A toy car's cabin lifts off and moves on to the back of the robot inside. This piece joins the two. x runs rearward, z up, y across from the middle; mm.

- Body pin: 2.5 diameter along y at x 142, z 57.3. Cabin pin: the same at x 116, z 57.3. Each sits in a fork 10.6 wide inside.
- Each pin should turn with about 0.1 N m of friction.
- Turn on the body: 0 to 140°, rear end downward. A wall on the body, x 131.2 to 133.2, top at z 59.5, is there to stop on at both ends.
- Turn of the cabin on this piece: 0 to 140°. The roof's inside passes 4.7 from the cabin pin.
- Folded, it fills a slot 10.8 wide in the rear deck, x 125.4 to 156.4, flush with z 63.3 falling to 60.9. Ahead of that the roof covers it, underside z 61.7.
- Twist test: 0.45 N m against either stop.
- 100,000 a year.

Both pins run across the car, so I draw the side view once and mould it in ABS, parted on its middle plane. Both eyes then lie along the pull and need no side cores. It is 10.2 wide, which leaves 0.2 to each fork cheek.

Each eye is 2.46 across for the middle 4 mm, where it grips the pin, and opens toward both faces so that the core pins draw.

The top is the missing strip of the deck and steps down to z 61.55 under the roof. The flat underside at z 59.6 lies just over the body's wall when folded. At 140° the tail's lower corner meets the same wall 9.4 below the pin, so 0.45 N m puts 48 N on it. A beak reaching 5.4 from the cabin pin meets the roof's inside and ends the cabin's turn.

The model, in CadQuery:

```python
"""Roof link."""

import math
import cadquery as cq

DRAFT = 0.8
SEAM = 0.4                  # between panels that move apart
PIN_D = 2.5
TIGHT = 0.04
EYE_D = PIN_D - TIGHT
LINK_PIVOT = (142, 57.3)
ROOF_PIVOT = (116, 57.3)
FORK_IN = 5.3
FORK_R = 2.8
ROOF_END = 125
DECK_START = ROOF_END + SEAM
LINK_END = 154.6
LINK_UNDERSIDE = 59.6
LINK_TOP = [(121, 60.4), (123, 61.55), (DECK_START, 61.55), (DECK_START + 0.2, 63.3), (140, 62.9, 100), (LINK_END, 60.9), (LINK_END, 59)]


def outline(points, level, inset=0):
    """A closed wire across y through points (x, z) or (x, z, corner radius), moved in by inset."""
    flat = [cq.Vector(p[0], p[1], 0) for p in points]
    hand = math.copysign(1, sum(a.cross(b).z for a, b in zip(flat, flat[1:] + flat[:1])))
    corners = []
    for k, p in enumerate(points):
        a, b = (flat[k] - flat[k - 1]).normalized(), (flat[(k + 1) % len(flat)] - flat[k]).normalized()
        at = flat[k] + cq.Vector(-a.y - b.y, a.x + b.x, 0) * (hand * inset / (1 + a.dot(b)))
        if len(p) == 2:
            corners.append([at])
            continue
        turn, radius = math.acos(a.dot(b)), max(p[2] - inset * math.copysign(1, hand * a.cross(b).z), 0.1)
        leg = radius * math.tan(turn / 2)
        corners.append([at - a * leg, at + (b - a).normalized() * (radius * (1 / math.cos(turn / 2) - 1)), at + b * leg])
    sketch = cq.Workplane("XZ", origin=(0, level, 0)).moveTo(corners[0][0].x, corners[0][0].y)
    for k, corner in enumerate(corners):
        if k > 0:
            sketch = sketch.lineTo(corner[0].x, corner[0].y)
        if len(corner) > 1:
            sketch = sketch.threePointArc((corner[1].x, corner[1].y), (corner[2].x, corner[2].y))
    return sketch.close().val()


def lean(depth, draft=DRAFT):
    return abs(depth) * math.tan(math.radians(draft))


def slab(points, low, parting, high, draft=DRAFT):
    """A sketch on the parting, extruded with draft to both sides."""
    wires = [outline(points, level, lean(level - parting, draft)) for level in (low, parting, high)]
    return cq.Workplane(obj=cq.Solid.makeLoft(wires, True))


def eye(at, reach):
    """A pin's eye along the mould's pull: tight in the middle, where its two core pins meet, and relieved toward both ends."""
    r, grip, relief = EYE_D / 2, 2, 0.4
    return (
        cq.Workplane("XY", origin=(at[0], 0, at[1]))
        .polyline([(0, -reach), (r + relief, -reach), (r, -grip), (r, grip), (r + relief, reach), (0, reach)])
        .close()
        .revolve(360, (0, 0), (0, 1))
    )


def polar(at, radius, angle):
    return at[0] + radius * math.cos(math.radians(angle)), at[1] + radius * math.sin(math.radians(angle))


def make_roof_link():
    """Its top is the deck's middle strip. Its tail ends the lift on the back's stop wall, its beak the roof's turn."""
    (px, pz), (qx, qz) = LINK_PIVOT, ROOF_PIVOT
    rear_eye = [(px + 3.6, LINK_UNDERSIDE), (px + FORK_R, pz - FORK_R, 2.6), (px - FORK_R, pz - FORK_R, 2.6), (px - 4, LINK_UNDERSIDE)]
    beak = [(qx + 14, LINK_UNDERSIDE), (qx + 11, 58), (qx + 4, 57.6), polar(ROOF_PIVOT, 3.4, -55), polar(ROOF_PIVOT, 5.4, -98), (qx - FORK_R, qz - 2), (qx - FORK_R, qz + FORK_R, 2.7)]
    return (
        slab(LINK_TOP + rear_eye + beak, 0.2 - FORK_IN, 0, FORK_IN - 0.2)
        .cut(eye(LINK_PIVOT, 6))
        .cut(eye(ROOF_PIVOT, 6))
    )


result = make_roof_link()
```
